- Closes the spring end of a small air valve and backs up the spool's return spring.
- Datum: spool axis x, valve block's end face at x = 0; the cover lies toward −x; mm.
- Block face: 28 wide (y) × 48 high (z), M3 threads at (y, z) = (9, −18) and (−9, 18). The spool's 12 bore opens in the middle, 13.4 across at its mouth.
- An actuator wall stands at y = 14 and must not be touched.
- Spool end: 7 across, with a 3.3 air hole that must never be blocked. It rests at x = 0 and travels to x = −6.
- Spring: 11 outside, 1 wire, seated at x = −8, 8 long with the spool shifted, 6 when solid. An overrunning spool must not close it up.
- Seal: O-ring 14 × 1.5.
- Load: 8 bar inside the seal, plus 25 N from the spring.
- 3,000 a year.

Air at 8 bar over the 17 mm seal recess pushes with 182 N, and the spring adds 25 N. Two M3 screws and a glass-filled nylon moulding can hold that, and the mould forms pocket, ribs and screw seats in one shot.

The cover is 48 × 27 × 10 mm; the width leaves 0.5 mm to the actuator wall. It is cored 8 mm deep to keep the walls even. The screws sit at opposite corners, so 1.5 mm ribs tie the pocket to the rim and hold it down on its O-ring.

The spring pocket tapers from 12.8 mm for draft. On its floor an 8 mm post stands 1.5 mm high, inside the spring. The spool normally stops 0.5 mm short of it. If it overruns, the post leaves the spring 7.5 mm long, clear of solid. A 1.5 mm slot across the post keeps the spool's air hole open.

CAD program (build123d, mm):

```python
"""Spring cover."""

from math import radians, tan
from build123d import *

LEFT = (-1, 0, 0)
UP = (0, 0, 1)
STANDING = (Align.CENTER, Align.CENTER, Align.MIN)
BLOCK_W = 28
BLOCK_H = 48
COVER_L = 10
END_W = BLOCK_W - 1  # keeps the cover 0.5 clear of the actuator wall
SPOOL_D = 12
SPOOL_NECK = 7
SPRING_POCKET = 8
SPOOL_STOP = 1.5
END_SCREWS, COVER_BLEND, COVER_RIB, RIB_PITCH = ((9, -18), (-9, 18)), 1, 1.5, 5.75


def at(point, way=UP):
    return Plane(point, z_dir=way).location


def outline(*corners):
    """A face through the corners (u, v) or (u, v, radius)."""
    with BuildSketch() as face:
        Polygon(*[c[:2] for c in corners], align=None)
        for u, v, r in (c for c in corners if len(c) == 3):
            fillet(face.vertices().sort_by_distance((u, v, 0))[0], r)
    return face.sketch


def revolved(axis, *corners, arc=360):
    """The outline (radius, place along the axis) turned about "X", "Y" or "Z"."""
    with BuildPart() as solid:
        with BuildSketch({"X": Plane.YX, "Y": Plane.XY, "Z": Plane.XZ}[axis]):
            add(outline(*corners))
        revolve(axis=getattr(Axis, axis), revolution_arc=arc)
    return solid.part


def turned(axis, profile):
    return revolved(axis, (0, profile[0][1]), *profile, (0, profile[-1][1]))


def drafted(sketch, height, angle, plane=Plane.XY, blend=0):
    """The sketch drawn up from the plane, narrowing by the draft angle."""
    solids = []
    for face in sketch.faces():
        with BuildPart() as solid:
            extrude(face, height, UP)
            draft(solid.faces() - solid.faces().filter_by(Plane.XY), Plane.XY, angle)
            if blend:
                fillet(solid.faces().sort_by(Axis.Z)[-1].edges(), blend)
        solids.append(plane.location * solid.solid())
    return solids


boss, pocket, lean = SPOOL_D / 2 + 4, SPOOL_D / 2 + 0.4, SPRING_POCKET * tan(radians(1))
with BuildSketch() as face:
    RectangleRounded(BLOCK_H, END_W, 1)
with BuildSketch() as hollow:  # cored round the spring pocket and the screws
    Rectangle(BLOCK_H - 5, END_W - 4)
    with Locations(*[(z, y) for y, z in END_SCREWS]):
        Rectangle(8, 8, mode=Mode.SUBTRACT)
    with GridLocations(0, RIB_PITCH, 1, 3):  # ribs hold the pocket down on its O-ring
        Rectangle(BLOCK_H, COVER_RIB, mode=Mode.SUBTRACT)
    Rectangle(COVER_RIB, END_W, mode=Mode.SUBTRACT)
    fillet(hollow.vertices(), 1.5)
with BuildPart() as cover:
    add(drafted(face.sketch, COVER_L, 1, Plane.ZY))
    add(drafted(hollow.sketch, SPRING_POCKET, 1, Plane.ZY, COVER_BLEND), mode=Mode.SUBTRACT)
    add(turned("X", [(boss, 0), (boss + lean, -SPRING_POCKET, COVER_BLEND), (boss + 2, -SPRING_POCKET), (boss + 2, -COVER_L)]))
    add(turned("X", [(pocket, 0), (pocket - lean, -SPRING_POCKET, 0.7)]), mode=Mode.SUBTRACT)
    with BuildSketch(Plane.YZ.offset(-SPRING_POCKET)):  # keeps an overrunning spool from closing up the spring, and leaves its passage open
        Circle(SPOOL_NECK / 2 + 0.5)
        Rectangle(1.5, SPOOL_D, mode=Mode.SUBTRACT)
    extrude(amount=SPOOL_STOP)
    with Locations(*[at((-COVER_L, y, z), LEFT) for y, z in END_SCREWS]):
        CounterBoreHole(1.7, 3, 3.5)
    with Locations(at((0, 0, 0), LEFT)):  # O-ring recess
        Cylinder(8.5, 1.15, align=STANDING, mode=Mode.SUBTRACT)

result = cover.part
```
